A drone's battery is pushed into a sheet-metal box by hand at every change. This part lets it slide, and keeps it off the screws in the floor. Two serve one craft, so 100 are needed a year.

Datum: the part's nose end, on the floor's upper face; x runs toward the tail, where the pack enters.

- The pack's underside lies 3 mm above the floor and is soft-cased, so nothing sharp may touch it.
- M3 countersunk screws, heads 6.72 mm across, come from above at x 26, 145 and 172 mm, on the part's middle line. They also hold the supports under the floor.
- Free floor: x -7 to 186 mm, 30 mm wide.
- Load: half of a 1.96 kg pack at 3 g, 29 N.
- Dry, dusty outdoor use.

A soft pack slides well on nylon, and a long strip spreads its 29 N, so this is a rail printed in PA12: 185 mm long, 20 wide and 3 thick.

The screw heads must never touch the pack. Each countersink is 8.72 mm across at the top, 2 mm more than the head, so the head sits 1 mm below the sliding face. The cone is then 2.66 mm deep and leaves 0.34 mm of straight hole. That is thin, and it limits how hard the screws may be tightened.

At the tail the top falls by 1.5 mm over the last 8 mm. The pack's front edge meets this slope first and rides up, where a square end would catch it. The underside is flat and bears on the floor over its whole length.

The soft pack overhangs the rail at the sides and the nose and bears on the edges there, and square ones would be sharp against its case. The top is therefore rounded by 1 mm all round, along the slope and across its low end too, which the pack can touch on its way in.

The part in CadQuery (millimetres):

```python
"""Battery pad. A slide rail on the box's floor; the floor screws lie sunk in it.

x counts from the middle of the craft, 128 mm aft of the rail's nose end; z counts from the floor's upper face.
"""

import cadquery as cq

M3_FREE = 3.4
SUNK_HEAD = 6.72  # ISO 10642 M3
PAD_X, PAD_Y, PAD_W, PAD_T, PAD_SINK, PAD_LEAD_IN = (-128, 57), 23, 20, 3, 1, (8, 1.5)  # the pack slides on two rails, over their sunk screws
PAD_EDGE = 1  # radius of the edges that the soft pack can touch
FRONT_CRADLE_X = -102
REAR_CRADLE_X = 17
FLOOR_SCREWS = [(x, side * PAD_Y) for x in (FRONT_CRADLE_X, REAR_CRADLE_X) for side in (1, -1)]  # a key reaches them through the box's open top
HOUSING_SCREWS = [(44, side * PAD_Y) for side in (1, -1)]

(nose, tail), (run, drop) = PAD_X, PAD_LEAD_IN
result = (
    cq.Workplane("XZ")
    .polyline([(nose, 0), (tail, 0), (tail, PAD_T - drop), (tail - run, PAD_T), (nose, PAD_T)])
    .close()
    .extrude(PAD_W / 2, both=True)
    # The edges of the top and of its slope, but for the blunt bend between the two
    .faces(">>Z or >>Z[-2]")
    .edges()
    .filter(lambda edge: abs(edge.Center().x - (tail - run)) > 0.1)
    .fillet(PAD_EDGE)
    .faces(">Z")
    .workplane(origin=(0, 0, PAD_T))
    .pushPoints([(x, 0) for x, _ in (FLOOR_SCREWS + HOUSING_SCREWS)[::2]])
    .cskHole(M3_FREE, SUNK_HEAD + 2 * PAD_SINK, 90)
)
```
